This piece turns the push of a toy's drive link into the swing of a rear leg, about 16.5° each way, and with two in each toy 400,000 are needed a year. Outward from the middle plane along the hip axis lie a fixed 2 mm steel rod that ends at 19.0 mm, the shell's inner face at 17.9 mm with an 8.8 mm bearing hole through to 22.5 mm, and the leg's socket from 22.8 to 26.4 mm, 8.5 mm round with flats 4.9 mm apart that run parallel to the line from hip to link; a 2.3 mm tapping screw comes in through the leg as far as 19.8 mm. The acetal link moves 3 mm each way above the axis with up to 20 N, its 4.4 mm pin standing from 15.9 to 17.7 mm, and a child may pull 70 N along the leg, whose sole is 62 mm down.

Stroke and swing give the lever: 3 / sin 16.5° = 10.6 mm, so I take 10.5 mm. It is a flat arm 1.6 mm thick, from 16.1 to 17.7 mm. That leaves 0.2 mm to the link behind it and 0.2 mm to the shell. Its 4.6 mm eye takes the link's pin and has 1.7 mm of plastic round it.

The 70 N acts at the leg, outboard of both supports. An 8.6 mm journal in the shell therefore bears more than the whole 70 N, and a 2.2 mm bore on the rod bears the other way and keeps the post from tilting.

Beyond the journal the post becomes a key, 8.4 mm round with flats 4.8 mm apart, so the leg's screw carries no torque. A 1.8 mm pilot down the middle gives that screw 6.6 mm of thread and leads on into the rod's bore.

Nylon is tough, holds a tapping screw and runs well on acetal. The inner face is flat, so the mould parts there.

The weak case is a shove at the hoof with the drive at dead centre. The lever then feels 62 / 10.5 = 5.9 times that force, and I expect link, lever and key to bear only about 30 N forward and 23 N aft at the hoof, still to be tested.

The model, in OpenSCAD:

```openscad
// Hip coupler. Rocks in the shell and on the hip rod; the side link's pin lies in the eye of its lever.

$fn = 96;

RUN = 0.2;  // in moulded pivots, and between moving faces
BORE_DRAFT = 0.6;
LEAD_IN = 0.4;  // of pegs, sockets and slots
GEAR_LEAD = 0.3;  // of the bores in the drive
PILOT = 1.8;
KEY_Z = 22.6;
KEY_END = 26.4;
KEY_D = 8.4;
KEY_WIDE = 4.8;
KEY_DRAFT = 1;
LEVER = 10.5;
LEVER_EYE = 8;
LINK_PIN = 4.4;
LINK_Z = [16.1, 17.7];
COUPLER_D = 8.6;
COUPLER_HUB = 10.6;
ROD_D = 2;
ROD_LONG = 38;
EPS = 0.01;

function slant(z0, z1, draft) = abs(z1 - z0) * tan(draft);

// A hole that has size d behind its chamfered mouth.
module bore(d, mouth, floor, lead = LEAD_IN) {
    way = sign(floor - mouth);
    rotate_extrude()
        polygon([
            [0, mouth - way * EPS],
            [d / 2 + lead, mouth - way * EPS],
            [d / 2 + lead, mouth],
            [d / 2, mouth + way * lead],
            [d / 2, floor],
            [0, floor]
        ]);
}

// Half of the key's upright section: drafted, with a chamfered end.
module key_half(size) {
    neck = KEY_END - LEAD_IN;
    polygon([
        [0, KEY_Z - EPS],
        [size / 2, KEY_Z - EPS],
        [size / 2, KEY_Z],
        [size / 2 - slant(KEY_Z, neck, KEY_DRAFT), neck],
        [size / 2 - slant(KEY_Z, KEY_END, KEY_DRAFT) - LEAD_IN, KEY_END],
        [0, KEY_END]
    ]);
}

// A round with two flats.
module key() {
    intersection() {
        rotate_extrude() key_half(KEY_D);
        rotate([90, 0, 0])
            linear_extrude(2 * KEY_D, center = true)
                hull() {
                    key_half(KEY_WIDE);
                    mirror([1, 0]) key_half(KEY_WIDE);
                }
    }
}

// A round at the origin and one at reach along Y, with their tangents.
module lobe(d0, d1, reach) {
    hull() {
        circle(d = d0);
        translate([0, reach]) circle(d = d1);
    }
}

// The post of a coupler: a journal, and the key for the leg.
module leg_post(foot) {
    translate([0, 0, foot - EPS])
        cylinder(
            h = KEY_Z - foot + EPS,
            r1 = COUPLER_D / 2,
            r2 = COUPLER_D / 2 - slant(foot, KEY_Z, BORE_DRAFT)
        );
    key();
}

difference() {
    union() {
        translate([0, 0, LINK_Z[0]])
            linear_extrude(LINK_Z[1] - LINK_Z[0])
                lobe(COUPLER_HUB, LEVER_EYE, LEVER);
        leg_post(LINK_Z[1]);
    }
    // a pilot for the leg's screw
    bore(PILOT, KEY_END, LINK_Z[1]);
    // the hip rod
    bore(ROD_D + RUN, LINK_Z[0], ROD_LONG / 2 + RUN);
    // the side link's pin
    translate([0, LEVER, 0])
        bore(LINK_PIN + RUN, LINK_Z[0], LINK_Z[1] + EPS, GEAR_LEAD);
}
```
